Two motor-driven toothed pulleys in a robot arm are keyed on 19 mm shafts, and each must be kept from sliding off by one M6 screw in the shaft's end. The pulley's seat stands 1 mm beyond the shaft's end; its keyway reaches 12.2 mm from the axis. On one pulley the seat is the open end face, on the other it lies at the bottom of a recess 27 mm across and 10 mm deep. The belt pushes only lightly along the shaft. One piece should serve both, 1,200 a year.

The screw's head is 10 mm across and the bore 19 mm, so something has to bridge the gap and press on the pulley, not on the shaft. The 1 mm between seat and shaft end sees to the second point, as long as the bridge stays flat. I make it a 4 mm thick disc of mild steel.

Its diameter is 26 mm. That enters the 27 mm recess with 0.5 mm all round, and still reaches past the keyway's 12.2 mm, so the key can't creep out. Round the bore it bears on a ring 3.5 mm wide.

The hole is 6.6 mm, the normal clearance for M6. A disc with one hole needs no turning: it is laser cut from plate, tumbled and zinc plated.

CAD program (FreeCAD, mm):

```python
"""End washer."""

import FreeCAD as App
import Part
from FreeCAD import Vector

END_WASHER = (26, 4)
CLEAR = {3: 3.4, 4: 4.5, 5: 5.5, 6: 6.6, 8: 9, 10: 11, 12: 13.5, 16: 17.5}

d = END_WASHER[0]
bore_d = CLEAR[6]
h = END_WASHER[1]

piece = Part.makeCylinder(d / 2, h)
piece = piece.cut(Part.makeCylinder(bore_d / 2, h))

result = piece
Part.show(result)
```
